The worktop of a planning trolley juts out in front of the cabinet's column. Two of these parts, one along each side, hold it up. Eighty a year.

Datum: x toward the back, y across, z up from the floor.

- Column: side sheets with inner faces at y = ±163.5, from x = 40 to 285. The part is joined to them for good and reaches forward from there.
- Worktop: hollow plastic with M6 rivet nuts at x = −300, −140 and 0, y = ±146.5. The nuts' heads seat at z = 824.5, and screws come from below.
- The worktop's underside, at z = 826, has a groove over each part: 9 mm wide, 23 mm deep, centred on y = ±162, from x = −346 back to the column.
- Load: 200 N at the middle of the worktop's front edge, x = −440, shared by both parts.

Each bearer is a cantilever. Half the lean, 100 N, acts 480 mm ahead of the column, which makes 48 N m at its front.

A 25 × 25 × 3 mm steel angle suits this. Its flat leg lies under the worktop and takes the screws; its upright leg gives the depth and hides in the groove, 2.5 mm short of the bottom. The stress is 48,000 ÷ 465 = 103 MPa, against 235 for S235. A flat bar of the same 3 mm would have hardly any stiffness.

The bar is sawn to 540 mm. Of that, 380 mm reach forward past the last screw, and 160 mm lie inside the column for welding.

Holes of 6.6 mm sit 17 mm from the heel, at 70 and 230 mm on both sides of the middle. Only three are used, but the even pattern lets one piece fit left or right when it is turned end for end.

CAD program (FreeCAD, mm):

```python
"""Worktop bearer. An angle; its holes lie alike from both ends, so that it serves on either side.

Its origin is the middle of the heel's outer edge. On the -y side, which is the way it is drawn, that point sits at x = -70, y = -163.5, z = 821.5 in the trolley.
"""

import FreeCAD as App
import Part
from FreeCAD import Vector

BEARER_X = (-340, 200)
BEARER_W = 25
BEARER_T = 3
BEARER_GAUGE = 17
BEARER_SCREWS = (-300, -140, 0)
CLEAR = {2: 2.4, 3: 3.4, 4: 4.5, 5: 5.5, 6: 6.6, 8: 9, 10: 11}

BEARER_MID = sum(BEARER_X) / 2

half = BEARER_X[1] - BEARER_MID
section = [
    (0, 0),
    (BEARER_W, 0),
    (BEARER_W, BEARER_T),
    (BEARER_T, BEARER_T),
    (BEARER_T, BEARER_W),
    (0, BEARER_W),
]
points = [Vector(-half, y, z) for y, z in section]
part = Part.Face(Part.makePolygon(points + points[:1])).extrude(Vector(2 * half, 0, 0))

holes = [
    Part.makeCylinder(CLEAR[6] / 2, BEARER_T + 2, Vector(s * (BEARER_MID - x), BEARER_GAUGE, -1))
    for x in BEARER_SCREWS[:2]
    for s in (-1, 1)
]
part = part.cut(holes)

result = part
Part.show(result)
```
